- A belt wheel turns on two ball bearings around a fixed axle. This part keeps a bearing's inner ring away from the plate that carries the axle, so that the wheel turns freely. In narrow wheels it also separates the two bearings.
- Axle: 12 mm diameter.
- Bearing: 12 × 28 × 8 mm. The inner ring's face ends at 17.1 mm diameter; the outer ring, which turns, begins at 17.7 mm.
- Position: the bearing's face lies 2 mm inside the wheel's face. The plate is flat, and the wheel must not touch it.
- Load: an M5 screw in the axle clamps the whole stack with about 6 kN.
- Needed: 5000 a year.

The bearing sits 2 mm deep in its wheel, so a 3 mm ring leaves 1 mm between wheel and plate.

The outside diameter is 16 mm. It bears on the inner ring only and stays 0.85 mm clear of the outer ring all round. The 12.2 mm bore slips over the axle without a fit, because the clamped faces do the work. They measure π/4 × (16² − 12.2²) = 84 mm², so 6 kN presses on them with about 71 MPa. Steel carries that easily.

At 5000 a year the ring should fall finished from a bar lathe: faced, drilled and parted off. Free-cutting steel gives short chips there. The rings are tumbled to remove the burrs, which would tilt a bearing, and then blackened against rust.

The model, in build123d:

```python
"""Spacer ring."""

from functools import cache
from build123d import *

BEARING_BORE = 12
RING_T = 3
AXLE_HEAD = (16, 3)


def sketch(plane, corners):
    """A closed outline; a corner's third number is its radius."""
    with BuildSketch(plane) as outline:
        Polygon(*[c[:2] for c in corners], align=None)
        for u, v, r in (c for c in corners if len(c) > 2):
            fillet(outline.vertices().sort_by_distance((u, v, 0))[0], r)
    return outline.sketch


def turned(profile, mode=Mode.ADD):
    """A body of revolution about z, from (diameter, z) corners."""
    revolve(sketch(Plane.XZ, [(d / 2, z) for d, z in profile]), Axis.Z, mode=mode)


def ring(outer, inner, length):
    with BuildPart() as part:
        turned([(inner, 0), (outer, 0), (outer, length), (inner, length)])
    return part.part


@cache
def make_spacer_ring():
    return ring(AXLE_HEAD[0], BEARING_BORE + 0.2, RING_T)


result = make_spacer_ring()
```
